A 2 mm dowel in a robot finger's joint is fitted through a hole in the aluminium side plate next to it. Once it is in, that hole must be shut so the dowel can't creep out and jam the joint. The plate is 2.05 mm thick; the hole is 2.2 mm, with a 90° countersink 3.0 mm across on the outside. The dowel's end lies 0.35 mm behind the plate's inner face, and the plate turns past it through 90°. A flat cap is screwed over the outside afterwards and needs a flush surface. For repairs, a 1 mm wire from the opposite side pushes everything out again. 500 a year are needed.

The cap already holds whatever lies under it, so the plug needs no thread, press fit or glue. It drops in and can be pushed out with a wire.

I turn it from 303 stainless, which cuts cleanly at this size and doesn't rust under the cap. The shank is 2.1 mm across, loose by 0.1 mm in the hole. The head is a 45° cone, 2.8 mm across with a 0.1 mm rim. It seats in the countersink exactly flush, so the cap lies flat on the plate.

The length is 2.05 mm, +0.03/0, which ends level with the plate's inner face or just past it. The dowel can drift 0.35 mm at most before it meets the plug, so its end stays out of the hole. A 2.0 mm plug would end 0.05 mm inside the plate and stop the dowel too late: after 0.4 mm of drift its end would be 0.05 mm into the hole, and could catch the edge as the plate turns. The plug stands at most 0.03 mm into the joint, whose side gap there is never under 0.05 mm. A 0.1 mm chamfer on the inner end helps it into the hole.

The model, in CadQuery:

```python
"""Access plug. Lies in its countersink under a knuckle cap, and ends level with the cheek's inner face."""

import cadquery as cq

CHEEK = 5.4
FORK = 3.35
ACCESS_D = 2.2
ACCESS_SINK = 3

r, land, length = ACCESS_D / 2 - 0.05, 0.1, CHEEK - FORK  # length +0.03/0: it keeps the dowel out of the hole
head = ACCESS_SINK / 2 - land

result = (
    cq.Workplane("XZ")
    .polyline(
        [(0, 0), (head, 0), (head, -land), (r, r - head - land), (r, 0.1 - length), (r - 0.1, -length), (0, -length)]
    )
    .close()
    .revolve(360, (0, 0, 0), (0, 1, 0))
)
```
